Beside a pallet of steel sheets stand three posts, each with a swinging arm that holds a magnet against the stack. This foot ties one post to the concrete floor. The post is a tube of 88 mm, with a sleeve of 104 mm round its lower end, and both are of steel and stand upright in the foot's middle. M12 floor anchors hold the foot and must be tightened from above with the post in place. On one side the pallet's edge comes as near as 158 mm to the post's axis. A careless pallet may push the post's arm with 500 N at a height of 500 mm, from any side. The yearly need is 120.

The push brings 500 N × 0.5 m = 250 N m, which tries to tip the foot over its edge. I take a round plate of 200 mm, which stays 58 mm clear of the pallet, and put four anchor holes on a 156 mm circle. Tipping toward one side, the two anchors opposite have a lever of 155 mm, so each is pulled with 0.8 kN, little for an M12.

The holes' circle also leaves room for tools: each anchor's axis is 26 mm from the sleeve, so a 24 mm washer lies flat, and 22 mm remain to the plate's edge.

The foot is cut from 25.4 mm S235 plate and drilled in a jig. At that thickness it hardly bends between post and anchors, and it takes the weld round the tube without dishing much. A square tab, 120 mm wide, stands out 20 mm beyond the round on the side away from the pallet.

The model, in CadQuery:

```python
"""Post foot."""

import cadquery as cq

CLEAR = {3: 3.4, 4: 4.5, 5: 5.5, 6: 6.6, 8: 9, 10: 11, 12: 13.5, 16: 17.5, 20: 22}
HEAVY_T = 25.4
POST = dict(foot=200, tab=120, holes=156)

tab = (
    cq.Workplane("XY")
    .rect(POST["tab"], POST["tab"], centered=(False, True))
    .extrude(HEAVY_T)
    .edges("|Z and >X")
    .fillet(8)
)

foot = (
    cq.Workplane("XY")
    .circle(POST["foot"] / 2)
    .extrude(HEAVY_T)
    .union(tab)
    .faces(">Z")
    .workplane(origin=(0, 0, 0))
    .polarArray(POST["holes"] / 2, 45, 360, 4)
    .hole(CLEAR[12])
)

result = foot
```
